Design the left thigh of a small armoured-looking robot. It carries the hip servo and hands its load down to the knee bracket.

Datum: the hip shaft, which runs sideways; distances along it count outward from the middle of the joint.

- Servo: 20 mm deep front to back, from 10 mm above the shaft to 30 mm below, inner face at −20.5 mm and outer face at +18.5. The inner face has holes for 2 mm tapping screws 12 and 27 mm below the shaft, 7 mm to the front and back.
- A 20 mm disc turns on the shaft line, right from −22.5 mm inward.
- The hip bracket swings round the joint: stay within 22 mm of the shaft above it, and between ±25.5 mm along it.
- Knee bracket: a flat face 35.5 mm below the shaft, four 2.2 mm holes on a 14 mm circle at 45°.
- The front is in full view.
- Stall load 1.7 N m; 300 a year.

The front has to look like armour and the servo has to be held, so one folded piece does both. A plate covers the servo's front, a side flange takes its inner face, and a floor with a short back meets the knee bracket.

Only one face of the servo is held. I therefore use 2 mm aluminium 5052-H32, which in bending is (2 / 1.5)² = 1.8 times as strong as 1.5 mm. At stall each of the four screws takes 1,700 / (4 × 10.3) = 41 N.

The flange is cut round the disc with a 21 mm hole. The front plate rises 9 mm above the shaft, and its corner stays 15.8 mm from it, inside the hip bracket's swing. Its upper edge and two vents slant at 45°.

The floor's inner face lies 3.5 mm below the servo, for nuts and bolt ends. The side flange is bent first, then the back and the floor. The flange's two front screw holes end only 0.9 mm from its bend, which would pull them out of round. I therefore leave them out of the blank and have them drilled to 2.2 mm once the flange is bent, through a jig pinned in the two back ones. The model is the finished thigh and has all four holes, so the two front ones are deleted from the flat pattern that is unfolded from it.

The model, in FreeCAD:

```python
"""Left thigh. A channel under the hip pitch servo, with a vented front and a flange on the servo's inner face (SERVO_REAR).

The origin is on the hip shaft, in the middle of the joint; x points down, y to the back and z outward.
"""

import math
import FreeCAD as App
import Part
from FreeCAD import Vector

PLATE = 2
PLATE_BEND = 2 * PLATE
M2_CLEAR = 2.2
SERVO_WIDTH = 20
SERVO_TOP, SERVO_REAR = 18.5, -20.5
HOLE_ROW = 7
HOLE_NEAR = 12
HOLE_FAR = 27
NEAR_PAIR, FAR_PAIR = ([(x, -HOLE_ROW), (x, HOLE_ROW)] for x in (HOLE_NEAR, HOLE_FAR))
REAR_HOLES = NEAR_PAIR + FAR_PAIR
HORN_D = 20
HORN_CIRCLE = 14
WEB_HOLES = [(HORN_CIRCLE / 2 * math.cos(math.radians(a)), HORN_CIRCLE / 2 * math.sin(math.radians(a))) for a in range(45, 360, 90)]
CENTRE_HOLE = 8
DISC_CLEAR = HORN_D + 1
HOLDER_REACH = 35.5
THIGH_FACE, THIGH_PEAK, THIGH_SLANT_FROM, THIGH_FLANGE_FROM, THIGH_BACK_FROM = 13, -9, -11, 8, 23
THIGH_VENT_WIDTH, THIGH_VENT_END = 2.2, 19.5
THIGH_VENTS = [(9.5, 29), (-0.5, 15)]  # where each ends across the plate, and its length
X, Y, Z = Vector(1, 0, 0), Vector(0, 1, 0), Vector(0, 0, 1)


def outline(*corners):
    """A polygonal plate on XY; a corner given as (x, y, r) is rounded."""
    points = [Vector(corner[0], corner[1], 0) for corner in corners]
    shape = Part.Face(Part.makePolygon(points + points[:1])).extrude(Z * PLATE)
    for x, y, radius in (corner for corner in corners if len(corner) == 3):
        middle = Vector(x, y, PLATE / 2)
        shape = shape.makeFillet(radius, [e for e in shape.Edges if e.CenterOfMass.isEqual(middle, 1e-5)])
    return shape


def bend(start, end, leg, other_leg):
    """The bend whose sharp outside corner would run from start to end, between square legs that leave it in the two directions."""
    a, b = (corner + leg * PLATE_BEND for corner in (start, end))
    section = Part.Face(Part.makePolygon([a, b, b + other_leg * PLATE, a + other_leg * PLATE, a]))
    return section.revolve(a + other_leg * PLATE_BEND, other_leg.cross(leg), 90)


def holes(points, diameter):
    return [Part.makeCylinder(diameter / 2, PLATE, Vector(x, y, 0)) for x, y in points]


def web_holes():
    """The horn's pattern, by which two brackets, or a bracket and a horn, are screwed together."""
    return holes([(0, 0)], CENTRE_HOLE) + holes(WEB_HOLES, M2_CLEAR)


inner, flat = SERVO_REAR - PLATE, HOLDER_REACH - PLATE_BEND
edge, web_edge, flange_end = inner + PLATE_BEND, inner + PLATE_BEND + PLATE, flat - PLATE
upright = App.Rotation(X, 90)

# Vented front
front = outline((flat, SERVO_TOP), (THIGH_PEAK + SERVO_TOP - THIGH_SLANT_FROM, SERVO_TOP), (THIGH_PEAK, THIGH_SLANT_FROM, 1), (THIGH_PEAK, SERVO_REAR, 2),
                (THIGH_FLANGE_FROM - PLATE, SERVO_REAR), (THIGH_FLANGE_FROM - PLATE, edge), (flange_end, edge), (flange_end, web_edge), (flat, web_edge))
for end, length in THIGH_VENTS:
    half = THIGH_VENT_WIDTH / 2
    vent = outline((-length, -half, 1), (0, -half, 1), (0, half, 1), (-length, half, 1))
    vent.rotate(Vector(0, 0, 0), Z, 45)
    vent.translate(Vector(THIGH_VENT_END, end, 0))
    front = front.cut(vent)
front.Placement = App.Placement(Vector(0, PLATE - THIGH_FACE, 0), upright)

# Flange on the servo's inner face
bends = [bend(Vector(THIGH_FLANGE_FROM, -THIGH_FACE, inner), Vector(flange_end, -THIGH_FACE, inner), Z, Y)]
flange = outline((THIGH_FLANGE_FROM, PLATE_BEND - THIGH_FACE), (flange_end, PLATE_BEND - THIGH_FACE), (flange_end, SERVO_WIDTH / 2, 1), (THIGH_FLANGE_FROM, SERVO_WIDTH / 2, 2))
flange = flange.cut(holes([(0, 0)], DISC_CLEAR)
                    + holes(REAR_HOLES, M2_CLEAR))  # the two at y = -HOLE_ROW are left out of the blank, and drilled once the flange is bent
flange.translate(Vector(0, 0, inner))

# Web
for side in (-1, 1):
    bends.append(bend(Vector(HOLDER_REACH, side * THIGH_FACE, web_edge), Vector(HOLDER_REACH, side * THIGH_FACE, SERVO_TOP), Y * -side, X * -1))
web_half = THIGH_FACE - PLATE_BEND
web = Part.makeBox(2 * web_half, SERVO_TOP - web_edge, PLATE, Vector(-web_half, web_edge, 0)).cut(web_holes())
web.Placement = App.Placement(Vector(HOLDER_REACH - PLATE, 0, 0), App.Rotation(Vector(1, 1, 1), 120))

# Back
back = outline((flat, web_edge), (flat, SERVO_TOP), (THIGH_BACK_FROM, SERVO_TOP, 2), (THIGH_BACK_FROM, web_edge, 2))
back.Placement = App.Placement(Vector(0, THIGH_FACE, 0), upright)

result = front.multiFuse(bends + [flange, web, back]).removeSplitter()
Part.show(result)
```
